- Joins a toy dog's head to its body. A child turns the head by hand, 55° each way, and it must stay where it is left.
- Datum: the neck's axis, z up toward the head; the dog faces -y.
- Body: two shells close round this part. They form bearings 17.3 mm across, from z = -14.1 to -10.9 and just below a deck at z = -4.5. Between these, a rib on the left and one on the right have stop faces 180° apart, which look forward.
- Collar: a loose ring on the deck with a 20.5 mm hole. Its upper face, 27 mm across, lies at z = 2, and this part must keep it on.
- Head: two shells close from front and back, tilted back 20° from the axis. Inside, two ribs 27 mm apart can be slotted to hold this part.
- A 3 mm bundle of wires passes through and mustn't be wound up.
- Pull on the head: 70 N.
- 100,000 a year.

Both neighbours close round the neck, so it needs no screws. It is a hollow ABS post with shoulders. The mould splits along the axis, and one slide forms the bore.

- **In the body:** a 17 mm waist turns in the bearings, between a 20 mm foot and a 20 mm shoulder. Pulling the head shears the foot: 70 N / (π × 17 × 1.4 mm²) = 0.9 MPa.
- **Friction:** a 1.5 mm rubber ring sits in a 14.8 mm groove at the lower bearing. The room there is 1.25 mm, so the ring is squeezed by a sixth. The holding torque has to be tried.
- **Stop:** a lug covers 70° of the waist. Between faces 180° apart that leaves 110°, or 55° each way.
- **Collar:** a second shoulder, 22 mm across, stands 0.1 mm above the collar's face.
- **In the head:** a plate of 32 × 27 × 2 mm, tilted by 20°, lies in the slotted ribs.
- **Bore:** at least 12 mm, ample for the wires.

CAD program (CadQuery, mm):

```python
"""Neck. A hollow post: its plate is trapped in the head, its waist turns in the torso, and its shoulder keeps the collar on."""

import math
import cadquery as cq

DRAFT = 0.6
NECK_LEAN = 14
HEAD_TILT = 6
NECK_RANGE = 55
COLLAR_Z = -4.5
COLLAR_H = 9
COLLAR_RECESS = (27, 2.5)
NECK_D, NECK_SHAFT, NECK_WAIST, NECK_BORE = 22, 20, 17, 13
NECK_RIB_Z, NECK_RIB_T, NECK_END, NECK_LUG_R = -12.5, 3.2, -16, 10  # lower bearing and stop lug
NECK_GROOVE = 14.8
NECK_PLATE = (32, 27, 2)
NECK_PLATE_AT = (-5.5, 18)


def tan(angle):
    return math.tan(math.radians(angle))


def to_head(body):
    return body.rotate((0, 0, 0), (1, 0, 0), -NECK_LEAN - HEAD_TILT)


def plate_half(side):
    """Half of the plate, of its nominal size at the outer end and widening toward the middle."""
    length, width, thickness = NECK_PLATE[0] / 2, *NECK_PLATE[1:]
    grow = 2 * length * tan(DRAFT)
    return to_head(
        cq.Workplane("YZ", origin=(side * length, *NECK_PLATE_AT))
        .rect(width, thickness)
        .workplane(offset=-side * length)
        .rect(width + grow, thickness + grow)
        .loft(ruled=True)
    )


def neck_bore():
    start, step, end = NECK_END - 5, COLLAR_Z + 2.5, 40
    lower, upper = (NECK_BORE - 0.9) / 2, (NECK_SHAFT - 3.6) / 2
    return (
        cq.Workplane("XZ")
        .polyline([
            (0, start), (lower, start), (lower + (step - start) * tan(DRAFT), step),
            (upper, step), (upper + (end - step) * tan(DRAFT), end), (0, end),
        ])
        .close()
        .revolve(360, (0, 0, 0), (0, 1, 0))
    )


floor, waist, groove, shaft = COLLAR_Z + COLLAR_H - COLLAR_RECESS[1] + 0.1, NECK_WAIST / 2, NECK_GROOVE / 2, NECK_SHAFT / 2
under, lug, lean = NECK_RIB_Z - NECK_RIB_T / 2 - 0.2, NECK_RIB_Z + NECK_RIB_T / 2 + 0.6, 0.15  # shoulders lean, for draft

post = (
    cq.Workplane("XZ")
    .polyline([
        (0, NECK_END - 0.7), (shaft, NECK_END + 0.5), (shaft, under - lean), (waist, under),
        (waist, NECK_RIB_Z - 1 - lean), (groove, NECK_RIB_Z - 1), (groove, NECK_RIB_Z + 1), (waist, NECK_RIB_Z + 1 + lean),
        (waist, COLLAR_Z + 0.1), (shaft, COLLAR_Z + 0.1 + lean), (shaft, floor), (NECK_D / 2, floor + lean),
        (NECK_D / 2, 30), (0, 30),
    ])
    .close()
    .revolve(360, (0, 0, 0), (0, 1, 0))
)
above_plate = to_head(
    cq.Workplane("XY", origin=(0, 0, NECK_PLATE_AT[1])).box(60, 60, 40, centered=(True, True, False))
)
stop_lug = (  # the stop lug
    cq.Workplane("XZ")
    .polyline([(waist - 1, lug), (NECK_LUG_R, lug + 2 * lean), (NECK_LUG_R, lug + 3 - 2 * lean), (waist - 1, lug + 3)])
    .close()
    .revolve(180 - 2 * NECK_RANGE, (0, 0, 0), (0, 1, 0))
    .rotate((0, 0, 0), (0, 0, 1), NECK_RANGE - 180)
)

neck = (
    post.cut(above_plate)
    .union(plate_half(1))
    .union(plate_half(-1))
    .union(stop_lug)
    .cut(neck_bore())
)

result = neck
```
